The last turning face of a robot wrist carries the tool. Depths are measured inward from that face.
- The face follows ISO 9409-1-40-4-M6: 50 mm h8 pilot, 25 mm H7 bore, four M6 threads on a 40 mm circle and a 6 mm H7 dowel hole on the same circle.
- A 55 × 63 × 5 lip seal runs on the part from 5 to 10 mm deep.
- At 11 mm lies the inner ring of a crossed roller bearing, 50 mm in bore, which the part must clamp. The driving hub inside the ring ends 0.2 mm deeper and has a 14 mm centring bore, 4.8 mm deep.
- Eight M4 screws come through the hub on a 40 mm circle, starting 22.5° from the dowel, and reach 5.8 mm beyond the ring's face.
- Load: 12 kg, 14 N m of static tilt and 56 N m of peak torque.
- Grease inside, welding dust outside; 1,500 a year.

Everything here is round and must run true, so the part is turned. The seal land is induction-hardened to 55 HRC, since welding dust under the lip would soon score a soft one. Spigot, seal land and pilot are then ground. 42CrMo4 gives the M6 threads strength for repeated tool changes.

From the tool face back there is a 49.97 mm pilot, 5 mm long, then a 55 mm land for the seal, 6 mm long. The land's rear face rests on the bearing ring. The hub stops 0.2 mm short, so the screws clamp the ring and not the hub. A 14 mm spigot, 4 mm long, centres the part.

The eight M4 screws pull from behind and leave the tool face free. At about 4 kN each they hold 8 × 4,000 × 0.15 × 0.026 = 125 N m by friction, against 56. They sit 22.5° from the M6 threads, which leaves nearly 3 mm of steel between them. A drilled spot on the pilot marks zero.

The flange is only 11 mm thick, and grease can creep past the heads of the M4 screws into the 0.2 mm gap behind it. M6 × 20 screws through a 12 mm tool plate go in 8 mm. A plain tapped hole needs 3.5 mm more for the tap's run-out and the drill's point, 11.5 mm in all, and would break through: grease would get out, and a long tool screw could press on the hub and force the joint apart. So the M6 threads are milled, 9 mm deep in flat-bottomed holes of 10 mm, and the dowel hole has a flat floor at 10 mm too. That leaves 1 mm of steel under each. A tool's screws may go in 9 mm at most: a longer one jams at the end of its thread and leaves the tool loose.

The part in CadQuery (millimetres):

```python
"""Tool flange. z points out of the tool face, which lies at z = 85; a depth from that face is 85 - z."""

import cadquery as cq

FLANGE_X = 85
PILOT = 0.01  # off the spigot that centres the flange in the hub
PITCH = {4: 0.7, 6: 1}

CROSSED = (50, 66, 8)
FLANGE_SEAL = (55, 63, 5)
DOWEL = (6, 20)
CROSSED_X = 66
NOSE_END = 80
CROSSED_END = CROSSED_X + CROSSED[2]
FLANGE_SCREWS, FLANGE_BORE, FLANGE_PILOT = (20, 45, 360, 4), 25, 49.97  # radius, start, angle, count
HUB_SCREWS = (20, 22.5, 360, 8)
FLANGE_SPIGOT = 14
EDGE = 0.3

hub_face = cq.Workplane("XY", origin=(0, 0, CROSSED_END))
nose = cq.Workplane("XY", origin=(0, 0, NOSE_END))
tool_face = cq.Workplane("XY", origin=(0, 0, FLANGE_X))

# The turned piece, with its square outside corners chamfered
body = (
    hub_face.circle(FLANGE_SEAL[0] / 2)
    .extrude(NOSE_END - CROSSED_END)
    .edges("%CIRCLE")
    .chamfer(EDGE)
    .copyWorkplane(nose)
    .circle(FLANGE_PILOT / 2)
    .extrude(FLANGE_X - NOSE_END)
    .copyWorkplane(tool_face)
    .hole(FLANGE_BORE, 6)
    .faces(">Z")
    .edges()
    .chamfer(EDGE)
)
spigot = (
    hub_face.circle((FLANGE_SPIGOT - PILOT) / 2)
    .extrude(-4)
    .faces("<Z")
    .edges()
    .chamfer(EDGE)
)
body = body.union(spigot)

# Flat floors leave 1 mm of steel before the gap at the hub, so that no grease gets out and no tool screw reaches the hub
body = (
    body.copyWorkplane(tool_face)
    .polarArray(*FLANGE_SCREWS)
    .cboreHole(6 - PITCH[6], 6, 9, 9 + PITCH[6])
    .copyWorkplane(tool_face)
    .pushPoints([(0, DOWEL[1])])
    .cskHole(DOWEL[0], DOWEL[0] + 2 * 0.3, 90, 10)
)

# Tapped M4 holes for the hub screws, each with the point of its pilot drill
drill = 3.3
deep = 7 + 2 * PITCH[4]
tapped = (
    cq.Workplane("XZ")
    .polyline([(0, 0), (2, 0), (2, 7), (drill / 2, 7), (drill / 2, deep), (0, deep + 0.3 * drill)])
    .close()
    .revolve(360, (0, 0), (0, 1))
    .val()
)
body = body.cut(
    hub_face.polarArray(*HUB_SCREWS).eachpoint(lambda loc: tapped.moved(loc), useLocalCoordinates=True)
)

# Drilled spot, which stands opposite that of the next link when the axis is at zero
mark_x = CROSSED[0] / 2 + 1
mark = (
    cq.Workplane("XY", origin=(0, 0, FLANGE_X - 2.5))
    .polyline([(mark_x, 0), (mark_x, 1.5), (mark_x - 1.8, 1.5), (mark_x - 1.8 - 0.3 * 3, 0)])
    .close()
    .revolve(360, (0, 0), (1, 0))
)

result = body.cut(mark)
```
